Above the left hip of a walking exoskeleton, a structural upright and a cable must be covered, and the wearer's left hand needs a stop button there. Sizes are in mm, outward from the body's middle and up from the hip axis.

1. Upright: outer face at 219 out, 44 wide, top at 178 up; M3 threads at 102 and 150 up.
2. A bracket arm runs rearward from it: 189 to 209 out, 122 to 178 up, starting 24 in front of the axis.
3. A drum of radius 76 turns about the hip axis, from 220 outward.
4. A cable cap, 42 x 58, sits on top at 187 out, 272 up, with tapping screws 19 before and behind. An 18 x 10 plug passes through.
5. Stop button: 205 up, facing out; neck 16, 30 deep behind the panel, nut 19 across flats. It gets slapped.
6. Clear the waist panel: 178 out at 120 up, 149 at 200.
7. 40 a year, visible, indoors.

This is a hollow, curved shell with bosses inside, needed 40 times a year, so I print it in nylon powder and paint it. The wall is 2.5 mm.

It is open below and ends 84 mm above the hip axis, 8 mm clear of the drum. The top leans inward to meet the cable cap. At 200 mm up it is 59 mm deep, which leaves room for the button's 30 mm and the cable behind it.

The inner and rear walls are cut away up to 178.5 mm, so the cover drops over the upright and its arm from above. Two 9 mm bosses stand on the upright's face and take M3 screws from outside, with sunk heads.

At the button the wall grows to 3.5 mm, with a flat inside for the nut, because a hand strikes it there. It faces 8° upward, toward the hand. The cap's tapping screws bite into two posts under the top.

The model, in build123d:

```python
"""Hip cover left."""

import functools
import math
from bisect import bisect
from itertools import accumulate
from build123d import *

HIP_HALF = 209
CLEAR = {2: 2.4, 2.5: 2.9, 3: 3.4, 4: 4.5, 5: 5.5, 6: 6.6}
TAPPING_PILOT = 2.4
WALL, BOSS = 2.5, 9
LINK_T = 10
BEAM_Z = 150
BEAM_H = 56
ARM_FRONT = -24
HIP_COVER = [(84, 196, 232, 33), (130, 183, 233, 37), (200, 169, 228, 39), (272, 161, 213, 37)]  # height, inner and outer face, half width
HIP_COVER_SCREWS = (102, 150)
CAP_X = 187
CAP_SCREWS = (19, -19)
BUTTON_AT = (228, 0, 205)
BUTTON_TILT = 8
BUTTON_WALL = 3.5


def sin(degrees):
    return math.sin(math.radians(degrees))


def cos(degrees):
    return math.cos(math.radians(degrees))


X = Vector(1, 0, 0)
Z = Vector(0, 0, 1)
ON_END = (Align.CENTER, Align.CENTER, Align.MIN)


def facing(points, way):
    return [Plane(p, z_dir=way).location for p in points]


def pegs(points, d, length, way=Z, mode=Mode.ADD):
    with Locations(*facing(points, way)):
        Cylinder(d / 2, length, align=ON_END, mode=mode)


def holes(points, d, depth, way=Z, point=False):
    """Holes from these points along way; point leaves the drill's cone."""
    pegs(points, d, depth, way, Mode.SUBTRACT)
    if point:
        with Locations(*facing([Vector(p) + way * depth for p in points], way)):
            Cone(d / 2, 0, 0.3 * d, align=ON_END, mode=Mode.SUBTRACT)


def slab(x, y, z, mode=Mode.ADD):
    with Locations((min(x), min(y), min(z))):
        Box(abs(x[1] - x[0]), abs(y[1] - y[0]), abs(z[1] - z[0]), align=Align.MIN, mode=mode)


def sided(side, plane=Plane.XZ):
    if side < 0:
        mirror(about=plane, mode=Mode.REPLACE)


def cross_section(x, y0, y1, z0, z1, above, below, mid):
    """A full oval across X, widest at height mid."""
    y, half, edges = (y0 + y1) / 2, (y1 - y0) / 2, []
    for high, power in ((z1 - mid, above), (z0 - mid, below)):
        turns = [k * math.pi / 400 for k in range(401)]
        rise = [abs(math.sin(t)) ** (2 / power) if 0 < k < 400 else 0 for k, t in enumerate(turns)]
        fine = [Vector(x, y + half * math.copysign(abs(math.cos(t)) ** (2 / power), math.cos(t)), mid + high * r) for t, r in zip(turns, rise)]
        run = [0, *accumulate((b - a).length for a, b in zip(fine, fine[1:]))]
        spots = [(bisect(run, s := run[-1] * k / 12) - 1, s) for k in range(1, 12)]
        points = [fine[0], *(fine[i] + (fine[i + 1] - fine[i]) * ((s - run[i]) / (run[i + 1] - run[i])) for i, s in spots), fine[-1]]
        ways = [Vector(0, 0, way * high).normalized() * (run[-1] / 12) for way in (1, -1)]
        edges.append(Edge.make_spline(points, ways, parameters=list(range(13)), scale=False))
    return Wire(edges)


def rounded(row, depth, how):
    """Rows that close an end over depth: a "dome", or "flat" with an edge of that radius."""
    x, y0, y1, z0, z1, above, below, mid = row
    y, rows = (y0 + y1) / 2, []
    for f in (1, 0.99, 0.97, 0.93, 0.87, 0.8, 0.7, 0.6, 0.5, 0.4, 0.3, 0.2, 0.12):
        shrink, edge = (f, 0) if how == "dome" else (1, depth * (1 - f))
        rows.append((x - depth * (1 - math.sqrt(1 - f * f)), y + (y0 - y) * shrink + edge, y + (y1 - y) * shrink - edge,
                     mid + (z0 - mid) * shrink + edge, mid + (z1 - mid) * shrink - edge, above, below, mid))
    return rows


def even(rows, count=22):
    """Rows at even steps, on curves that pass through the given ones and never overshoot them."""
    steps = [math.hypot(b[0] - a[0], max(abs(v - u) for u, v in zip(a[1:5], b[1:5]))) for a, b in zip(rows, rows[1:])]
    rates = [[(v - u) / h for u, v in zip(a, b)] for a, b, h in zip(rows, rows[1:], steps)]
    slopes = [rates[0], *([2 * p * q / (p + q) if p * q > 0 else 0 for p, q in zip(a, b)] for a, b in zip(rates, rates[1:])), rates[-1]]
    out = []
    for i in range(count):
        s, k = i * sum(steps) / (count - 1), 0
        while k < len(steps) - 1 and s > steps[k]:
            s, k = s - steps[k], k + 1
        t, h = s / steps[k], steps[k]
        out.append([(1 + 2 * t) * (1 - t) ** 2 * a + t * (1 - t) ** 2 * h * p + t * t * (3 - 2 * t) * b + t * t * (t - 1) * h * q
                    for a, b, p, q in zip(rows[k], rows[k + 1], slopes[k], slopes[k + 1])])
    return out


def sculpted(rows, wall=0, end=None, at=Plane.XY, lead=-1):
    """A smooth solid along X through rows (x, y0, y1, z0, z1, above, below, mid), less wall all round."""
    rows = [(r[0], r[1] + wall, r[2] - wall, r[3] + wall, r[4] - wall, *r[5:]) for r in rows]
    rows[0] = (rows[0][0] + lead * bool(wall), *rows[0][1:])
    if end:
        rows[-1:] = rounded((rows[-1][0] - wall, *rows[-1][1:]), end[0] - wall, end[1])
    return Solid.make_loft([at * cross_section(*r) for r in even(rows)])


BEAM_EDGES = (BEAM_Z - BEAM_H / 2, BEAM_Z + BEAM_H / 2)
UPRIGHT_ROWS = Plane((0, 0, 0), x_dir=Z, z_dir=X)
BUTTON_WAY = Vector(cos(BUTTON_TILT), 0, sin(BUTTON_TILT))
BUTTON_INSIDE = Vector(BUTTON_AT) - BUTTON_WAY * BUTTON_WALL


@functools.cache
def make_hip_cover(side):
    rows = [(h, -half, half, inner, outer, 4, 4, (inner + outer) / 2) for h, inner, outer, half in HIP_COVER]
    body = lambda wall: sculpted(rows, wall, (12, "flat"), UPRIGHT_ROWS)
    face, top = HIP_HALF + LINK_T, HIP_COVER[-1][0]
    with BuildPart() as part:
        pegs([(face, 0, z) for z in HIP_COVER_SCREWS], BOSS, 20, X)
        pegs([(CAP_X, y, top - 10) for y in CAP_SCREWS], 7, 10)
        add(body(WALL / 2), mode=Mode.INTERSECT)
        add(body(0) - body(WALL))
        slab((150, HIP_HALF + 0.5), (ARM_FRONT - 0.5, 50), (0, BEAM_EDGES[1] + 0.5), Mode.SUBTRACT)  # pelvis arm
        holes([(face, 0, z) for z in HIP_COVER_SCREWS], CLEAR[3], 20, X)
        holes([(face + 6, 0, z) for z in HIP_COVER_SCREWS], 6.2, 20, X)
        holes([(CAP_X, 0, top + 1)], 24, 8, -Z)  # lets the bus plug through
        if side > 0:  # the stop button, beside the wearer's left hand
            pegs([BUTTON_INSIDE], 26, BUTTON_WALL, BUTTON_WAY)
            holes([BUTTON_INSIDE], 16.3, BUTTON_WALL, BUTTON_WAY)
            holes([BUTTON_INSIDE], 24, 2, -BUTTON_WAY)
        holes([(CAP_X, y, top + 1) for y in CAP_SCREWS], TAPPING_PILOT, 12, -Z)
        sided(side, Plane.YZ)
    return part.part


result = make_hip_cover(1)
```
